We need the piece that holds a long tube square in a round port of an aluminium vacuum plate. Datum: the port's axis, on its floor.

- Port: 38 mm bore, 16 mm deep.
- Tube: stainless 304, 14 mm bore, root turned to 18.78 mm. Its axis lies 6.5 mm from the port's.
- Through the floor come two M4 screws, 15 mm either side of the axis, square to the tube's direction. A 3 mm dowel stands up 6 mm at radius 15.5 mm, 60 degrees round from the tube's side, anticlockwise as you look into the port.
- Wires pass the floor inside the tube's bore, and through a curved slot opposite: mean radius 11.5 mm, 10 mm wide, 40 degrees each way.

The tube's far end, 566 mm from the floor, must stand within 0.3 mm. A hand may push sideways with 100 N, up to 606 mm from the floor. High vacuum, no trapped air. 40 a year.

Over 566 mm, 0.3 mm at the tip is only 0.02 mm across a 38 mm seat. No weld holds that, so the order of work matters more than the shape.

The socket is a turned disc of 304, which welds to the tube. It is 12 mm thick. The tube enters an 18.8 mm bore, 10 mm deep, and stands on a 2 mm floor with a 14 mm hole for the wires. After welding, the seating face, pilot, dowel hole and threads are cut in one set-up, true to the tube.

Only the 6 mm next to the seat fit the port, at 37.92 mm. The rest is relieved by 0.3 mm on the radius, so finishing touches a short band. Both M4 threads go right through, which gives them length against the 61 N·m from the tip and leaves no blind hole. The curved slot repeats the plate's. Between it and the tube's bore at least 2.6 mm of steel remains, or 2.2 mm at the bore's chamfered mouth.

The model, in build123d:

```python
"""Tube socket. Its seating face and pilot are finished after welding, square to the line from the tube's root to its far end: that end stands within 0.3.

The origin is on the port's axis, on the face that the tube enters, 12 mm above the port's floor.
z points to the floor, so the seating face is z = 12, and x points to the tube's side.
"""

import math
from collections import namedtuple
from build123d import *

UP, DOWN = (0, 0, 1), (0, 0, -1)
ON_BASE = (Align.CENTER, Align.CENTER, Align.MIN)
SIDES = (-1, 1)
PITCH = {2: 0.4, 3: 0.5, 4: 0.7, 5: 0.8, 6: 1, 8: 1.25}
TAP_DRILL = {2: 1.6, 3: 2.5, 4: 3.3, 5: 4.2, 6: 5, 8: 6.8}
PIN_D = 3
LEAD_IN = 0.4
Holes = namedtuple("Holes", "spots way d depth kind through lead", defaults=("drill", False, 0))


def sin(degrees):
    return math.sin(math.radians(degrees))


def cos(degrees):
    return math.cos(math.radians(degrees))


def polar(radius, degrees):
    return radius * cos(degrees), radius * sin(degrees)


PORT_D = 38
SLOT_R, SLOT_W, SLOT_HALF = 11.5, 10, 40  # curved wire slot opposite the tube
SOCKET_T, SOCKET_FLOOR, SOCKET_PILOT, SOCKET_RELIEF, SOCKET_SCREW_R = 12, 2, 6, 0.3, 15
SOCKET_PIN_R, SOCKET_PIN_CLOCK = 15.5, -60  # the dowel that clocks the socket, from the tube's side
TUBE_D = 19
TUBE_FIT_D = 18.8
TUBE_WALL = 2.5  # bears 100 N at the tip
TUBE_OFFSET = 6.5
TUBE_BORE = TUBE_D - 2 * TUBE_WALL


def cut_holes(groups):
    """Cuts groups of holes in the piece that is being built. A blind thread is drilled three pitches deeper."""
    for group in groups.values():
        with Locations(*[Plane(spot, z_dir=group.way) for spot in group.spots]):
            Cylinder(group.d / 2, group.depth, align=ON_BASE, mode=Mode.SUBTRACT)
            if group.kind == "tap" and not group.through:
                Cylinder(TAP_DRILL[group.d] / 2, group.depth + 3 * PITCH[group.d], align=ON_BASE, mode=Mode.SUBTRACT)
            if group.lead:
                Cone(group.d / 2 + group.lead, group.d / 2, group.lead, align=ON_BASE, mode=Mode.SUBTRACT)


def chamfered(profile):
    """The corners (r, z) of a turned profile; a third number is a chamfer at that corner."""
    corners = []
    for before, here, after in zip(profile[-1:] + profile[:-1], profile, profile[1:] + profile[:1]):
        if len(here) == 2:
            corners.append(here)
            continue
        for other in (before, after):
            share = here[2] / math.dist(here[:2], other[:2])
            corners.append((here[0] + share * (other[0] - here[0]), here[1] + share * (other[1] - here[1])))
    return corners


def turn(profile, degrees=360):
    """Revolves a profile about z."""
    with BuildSketch(Plane.XZ) as section:
        Polygon(*chamfered(profile), align=None)
    revolve(section.sketch, Axis.Z, degrees)


def wire_slot(plane):
    """The curved slot for the wires, on a plane whose x points from the port's centre to the tube."""
    with BuildSketch(plane) as slot:
        with BuildLine(mode=Mode.PRIVATE) as middle:
            CenterArc((0, 0), SLOT_R, 180 - SLOT_HALF, 2 * SLOT_HALF)
        SlotArc(middle.edge(), SLOT_W)
    return slot.sketch


SOCKET_R, SOCKET_STEP = PORT_D / 2 - 0.04, SOCKET_T - SOCKET_PILOT
SOCKET_PROFILE = [(0, 0), (SOCKET_R - SOCKET_RELIEF, 0, LEAD_IN), (SOCKET_R - SOCKET_RELIEF, SOCKET_STEP), (SOCKET_R, SOCKET_STEP), (SOCKET_R, SOCKET_T, LEAD_IN), (0, SOCKET_T)]
SOCKET_HOLES = {
    "tube bore": Holes([(TUBE_OFFSET, 0, 0)], UP, TUBE_FIT_D, SOCKET_T - SOCKET_FLOOR, "seat", lead=LEAD_IN),
    "wire way": Holes([(TUBE_OFFSET, 0, 0)], UP, TUBE_BORE, SOCKET_T, through=True),
    "screws": Holes([(0, s * SOCKET_SCREW_R, 0) for s in SIDES], UP, 4, SOCKET_T, "tap", True),
    "dowel hole": Holes([(*polar(SOCKET_PIN_R, SOCKET_PIN_CLOCK), SOCKET_T)], DOWN, PIN_D + 0.1, SOCKET_T, "ream", True, 0.3),
}

with BuildPart() as socket:
    turn(SOCKET_PROFILE)
    cut_holes(SOCKET_HOLES)
    extrude(wire_slot(Plane.XY), SOCKET_T, UP, mode=Mode.SUBTRACT)

result = socket.part
```
